To focus the light, a microscope's condenser moves up and down along its optical axis. This part guides it from behind. Distances are rearward from that axis, and heights are from the underside of the fork that holds the condenser.
- Fork: lies on top, with two M2.5 screws 29.5 mm back and 6 mm to each side, reaching 6 mm down.
- Fixed guide: 60 degree dovetail groove, 16 mm wide at its mouth 31 mm back, 4.2 mm deep, 36 mm tall; its top is at -5.5 mm.
- Travel from there: 5.5 mm down, 10.5 mm up.
- Rack: 8 mm wide, front face 35 mm back, pitch line of its teeth 37.5 mm back, M2.5 threads at -4 and -33 mm.
- Iris: 46 mm across, from -1.5 to -10.5 mm; it shifts 1.1 mm when centred.
- Loads: condenser about 1 N on the axis; rack 10 N up or down.
- Greased; 5 to 40 °C; 2,000 a year.

The slide has to carry an overhung condenser without tipping, in the narrow space between iris and guide. I mill it from aluminium 6061 and anodise it, because the dovetail rubs.

It is 37.5 mm tall. Raised by 10.5 mm, it still has 21.5 mm in the guide. The rack's teeth hold it up 37.5 mm behind the axis, so the condenser's weight presses on the ends of the dovetail with only about 1 x 37.5 / 21.5 = 1.7 N.

The tongue has about 0.03 mm of play at each flank. It ends 0.2 mm short of the groove's floor, so the flanks guide it. Its back is the rack's seat.

The front face lies 24.5 mm from the axis. With the iris fully off centre, 24.5 - 23 - 1.1 = 0.4 mm remains. The rack's screws come from this side, so their 2.5 mm heads sink into counterbores 3.2 mm deep.

Two M2.5 threads in the top, 7 mm deep, take the fork's screws.

CAD program (build123d, mm):

```python
"""Condenser slide. The optical axis is x = y = 0, +y points rearward, and the fork's underside is at z = 117.5."""

from math import radians, tan
from build123d import *

CUT = Mode.SUBTRACT
UP = (0, 0, 1)
DOWN = (0, 0, -1)
AFT = (0, 1, 0)
PLAY = 0.05
PITCH, CLEAR = {2: 0.4, 2.5: 0.45, 3: 0.5, 4: 0.7}, {2: 2.4, 2.5: 2.9, 3: 3.4, 4: 4.5}
DOVETAIL = 60
BLOCK_Y = 31
TONGUE_X, TONGUE_Y, TONGUE_Z, TONGUE_SCREWS = 11, (24.5, 35), 80, (84.5, 113.5)
FORK_Z, FORK_SCREWS = (117.5, 124.5), [(-6, 29.5), (6, 29.5)]


def block(x0, x1, y0, y1, z0, z1):
    return Solid.make_box(x1 - x0, y1 - y0, z1 - z0, Plane((x0, y0, z0)))


def rod(d, length, start=(0, 0, 0), way=UP, draft=0):
    """A round bar or hole from start along way; with draft it widens as it goes."""
    plane = Plane(origin=start, z_dir=way)
    return Solid.make_cone(d / 2, d / 2 + length * tan(radians(draft)), length, plane) if draft else Solid.make_cylinder(d / 2, length, plane)


def prism(corners, along):
    return Solid.extrude(Face(Wire.make_polygon(corners)), along)


def tapped(d, depth, start, way):
    """A blind metric thread and the drilled hole below it."""
    return rod(d, depth, start, way) + rod(d - PITCH[d], depth + 3 * PITCH[d], start, way)


def counterbored(d, head, sink, depth, start, way):
    return rod(CLEAR[d], depth, start, way) + rod(head, sink, start, way)


def dovetail(half, depth):
    """Corners of a dovetail that widens from its root at v = 0 to v = depth."""
    wide = half + depth / tan(radians(DOVETAIL))
    return [(-half, 0), (half, 0), (wide, depth), (-wide, depth)]


face = BLOCK_Y - PLAY / 2
tongue = [(u, face + v, TONGUE_Z) for u, v in dovetail(8 - PLAY, TONGUE_Y[1] - face)]
with BuildPart() as part:
    add(block(-TONGUE_X, TONGUE_X, TONGUE_Y[0], face, TONGUE_Z, FORK_Z[0]))
    add(prism(tongue, (0, 0, FORK_Z[0] - TONGUE_Z)))
    add([counterbored(2.5, 5, 3.2, 11, (0, TONGUE_Y[0], z), AFT) for z in TONGUE_SCREWS] + [tapped(2.5, 7, (x, y, FORK_Z[0]), DOWN) for x, y in FORK_SCREWS], mode=CUT)

result = part.part
```
